Inside a robot's upper arm three leads (two of 3.6 mm, one of 3 mm) hang in a tube and swing as the arm moves; this part holds them on the tube's axis at its lower end, so that no pull reaches their plugs. It sits in a turned collar with a 120 mm bore that narrows to 118 mm at a step, and it takes a slit rubber grip, made for a 16 mm hole, with a body 5 mm long and a 20 mm rim on the side away from the step. The leads weigh about 0.1 kg, everything must stay within 10 mm of the step because pins are driven inward beyond that, and 200 are needed a year in a dry, closed space.

The load is a few newtons, so the part only has to span from a 120 mm bore to a 16 mm hole. I make it as a wheel: a 3 mm rim, a hub with a 3 mm wall and three spokes 6 mm wide, all 6 mm thick. That takes about 13 g of PA12, where a full disc would take 67 g.

At 200 a year a mould isn't worth making for a hidden part, and powder printing needs no supports under the spokes. The rim is 119.7 mm across. That leaves 0.15 mm all round for glue and still covers the step, which stops the wheel at the right depth. The hub's 6 mm takes the whole 5 mm body of the grip. Chamfers of 0.5 mm on the rim and the bore lead both fits in.

The part in CadQuery (millimetres):

```python
"""Large lead holder."""

import cadquery as cq

LEAD = 0.5  # lead-in chamfer
GUIDE_PLAY = 0.15
TUBE_BORE = 8
DISH = 60  # radius
HOLDER_THICK = 6
HOLDER_WALL = 3


def make_lead_holder(dish, tube_bore):
    """A spoked wheel in a collar, whose hub takes a lead grip."""
    rim, hub = dish - GUIDE_PLAY, tube_bore
    profile = (
        cq.Sketch()
        .circle(rim)
        .circle(rim - HOLDER_WALL, mode="s")
        .circle(hub + HOLDER_WALL)
        .parray((rim - 1) / 2, 0, 360, 3)
        .rect(rim - 1, 2 * HOLDER_WALL)
        .reset()
        .circle(hub, mode="s")
        .clean()
    )
    return (
        cq.Workplane("XY")
        .placeSketch(profile)
        .extrude(HOLDER_THICK)
        .edges("%CIRCLE")
        .filter(lambda e: e.IsClosed())
        .chamfer(LEAD)
    )


result = make_lead_holder(DISH, TUBE_BORE)
```
